The front nut of a bicycle brake has an open key socket in its nose. Behind it lies a second socket that a mechanic needs when centring the brake. Design the piece that closes this opening.

- Socket: hexagon 5.08 mm across flats before plating, 3.2 mm deep.
- End face round the socket: flat, 7.2 mm in diameter.
- It keeps out rain and grit, and stays in place over rough roads with no other fastening.
- It comes out and goes back by hand or with a fingernail, many times.
- It faces forward at the middle of the brake, in full view.
- 100,000 a year.

The plug must hold by its own squeeze and survive being pulled out often, so it is moulded in EPDM rubber, which also stands weather.

Its stem is a hexagon 5.48 mm across flats, 0.4 mm larger than the socket. A tapered blind hole, 3 mm wide at the mouth, runs up the stem so that the rubber can give inward as it is pushed home. The stem is 2.5 mm long in a 3.2 mm socket, so it can't bottom before the head seats.

The head is a dome 6.8 mm across and 2.4 mm high. It covers the socket's corners, which span 5.9 mm, and stays inside the nut's 7.2 mm face.

The model, in OpenSCAD:

```openscad
// Plug.

$fn = 96;

KEY = 5.08;
eps = 0.01;

// domed head, level at the top
head_r = 3.4;
head_h = 2.4;
radius = (head_r^2 + head_h^2) / (2 * head_h);
sweep = asin(head_r / radius);
steps = 32;

hex_h = 2.5;

bore_r1 = 1.5;
bore_r2 = 1.3;
bore_h = 3.6;

module head() {
    rotate_extrude()
        polygon([
            [0, 0],
            [head_r, 0],
            for (i = [1 : steps])
                let (a = sweep * (1 - i / steps))
                    [radius * sin(a), head_h - radius + radius * cos(a)]
        ]);
}

module hexagon() {
    translate([0, 0, -hex_h])
        cylinder(h = hex_h + eps, d = (KEY + 0.4) / cos(30), $fn = 6);
}

module bore() {
    // the taper carries on through the open end
    translate([0, 0, -hex_h - eps])
        cylinder(
            h = bore_h + eps,
            r1 = bore_r1 + eps * (bore_r1 - bore_r2) / bore_h,
            r2 = bore_r2
        );
}

difference() {
    union() {
        head();
        hexagon();  // squeezed into the key socket
    }
    bore();
}
```
